A ladder is held to a portal by two pairs of arms, and each pair ends on one plate that has to come off the portal's wall with the ladder. The arms are 30 mm square, centred 220 mm either side of the plate's middle, and stand square to it; the wall is 8 mm steel tube that can be tapped. Since the upper and lower fixings share the tipping moment as a push and a pull, design the plate for 1.5 kN downward and 0.4 kN away from the wall, each shared by the two arms. Eighty a year are needed, for use indoors.

One strip for both arms keeps them in line while the ladder is welded, and makes the ladder a single bolt-on piece. It is laser-cut S235, 490 x 50 x 6 mm.

- **Outline:** the arms' outer flanks lie at 235 mm and the plate ends at 245 mm. That leaves 10 mm for a fillet there, and 10 mm above and below each arm.
- **Holes:** two of 9 mm for M8, 280 mm apart. They lie 65 mm inside the arms' flanks, so a spanner fits.
- **Downward load:** 750 N acts 80 mm outside each screw. That is 60 N m on the 50 mm height, or 24 MPa.
- **Pull:** 200 N on the same 80 mm is 16 N m on the 6 mm thickness, or 65 MPa beside the hole.

The pull governs the thickness. At 4 mm it would cause 146 MPa and a visibly springy ladder.

The model, in FreeCAD:

```python
"""Strut plate."""

import FreeCAD as App
import Part
from FreeCAD import Vector

STRUT_PLATE = (490, 50, 6)
STRUT_BOLTS = 280
CLEAR = {3: 3.4, 4: 4.5, 5: 5.5, 6: 6.6, 8: 9, 10: 11, 12: 13.5, 16: 17.5}


def flat(size, *hole_sets, corner=3):
    """A plate (width, depth, thickness) about the origin, with sets of holes (diameter, places)."""
    width, depth, thickness = size
    plate = Part.makeBox(width, depth, thickness, Vector(-width / 2, -depth / 2, 0))
    if corner:
        upright = [e for e in plate.Edges if abs(e.CenterOfMass.z - thickness / 2) < 1e-6]
        plate = plate.makeFillet(corner, upright)
    for d, places in hole_sets:
        for x, y in places:
            plate = plate.cut(Part.makeCylinder(d / 2, thickness, Vector(x, y, 0)))
    return plate


result = flat(STRUT_PLATE, (CLEAR[8], [(-STRUT_BOLTS / 2, 0), (STRUT_BOLTS / 2, 0)]))
Part.show(result)
```
